We need the bolt that clamps a skateboard truck's steering stack to its aluminium baseplate. All distances run from the seat under its head.

The baseplate has a 9.6 mm bore, 13.5 mm long. The head goes in a 16 mm pocket, and the deck is 11.3 mm behind the seat, slanted 15°; the head must stay inside it. Soft bushings and washers with bores of 9.7 mm and up fill the length from 13.5 to 43.7 mm. There a thin 3/8-24 UNF locknut sits, 7 mm high, with its nylon ring at the far end. Riders run it from 0.5 mm further out to 2.1 mm further in. Riders grind just above the tip, so end within 51.5 mm.

The bolt must not turn with the nut. A ledge knock pushes 1,520 N sideways at 30.25 mm. Expect rain and grit. Quantity: 40,000 a year.

The sideways knock sets the strength. At the mouth of the bore the moment is 1,520 x 16.75 = 25,500 Nmm, and a 9.5 mm shank has a section modulus of 84.8 mm³, so the stress is 300 MPa. Boron steel 23MnB4, hardened to grade 8, yields at about 900 MPa. It is cold-headed and zinc plated against rain.

The length is 50.8 mm, so the tip ends level with the nut's top and the nylon ring has thread to grip. The 16 mm thread starts at 34.8 mm, well inside the tightest nut position.

Under the head, a 13 mm neck of 9.68 mm is the blank for rolled splines. Their crests rise to about 10 mm and bite into the 9.6 mm bore, which stops the bolt turning. The head is 14.5 x 5 mm, small enough to form cold, and ends over 4 mm inside the deck face.

The model, in FreeCAD:

```python
"""Kingpin."""

import FreeCAD as App
import Part
from FreeCAD import Vector

INCH = 25.4
UNF_PITCH = INCH / 24
TIP_CHAMFER, RUN_OUT, NECK_CONE = 0.7, 1.2, 0.8
KINGPIN_D, KINGPIN_L, KINGPIN_THREAD_L = 3 / 8 * INCH, 2 * INCH, 16
HEAD_D, HEAD_H, HEAD_R = 14.5, 5, 1.5
SPLINE_D, SPLINE_L = 9.68, 13  # drawn plain, at the size they are rolled from; their crests rise to about 10


def thread_blank(d):
    """The radius from which a UNF thread is rolled."""
    return (d - 0.65 * UNF_PITCH) / 2


def threaded_end(d, tip, length):
    """The outline of a shank's end, as (r, z): a cone down to the thread's blank, the run-out, the thread and its chamfer."""
    start, blank = tip - length, thread_blank(d)
    return [(d / 2, start - RUN_OUT - NECK_CONE), (blank, start - RUN_OUT), (blank, start), (d / 2, start + 0.2), (d / 2, tip - TIP_CHAMFER), (d / 2 - TIP_CHAMFER, tip), (0, tip)]


outline = [(0, -HEAD_H), (HEAD_D / 2, -HEAD_H), (HEAD_D / 2, 0), (KINGPIN_D / 2, 0), *threaded_end(KINGPIN_D, KINGPIN_L, KINGPIN_THREAD_L)]
profile = Part.makePolygon([Vector(r, 0, z) for r, z in outline + outline[:1]])
pin = Part.Face(profile).revolve(Vector(0, 0, 0), Vector(0, 0, 1), 360)
pin = pin.makeFillet(HEAD_R, [e for e in pin.Edges if e.CenterOfMass.z < -HEAD_H + 0.01])
splines = Part.makeCylinder(SPLINE_D / 2, SPLINE_L)

result = pin.fuse(splines).removeSplitter()
Part.show(result)
```
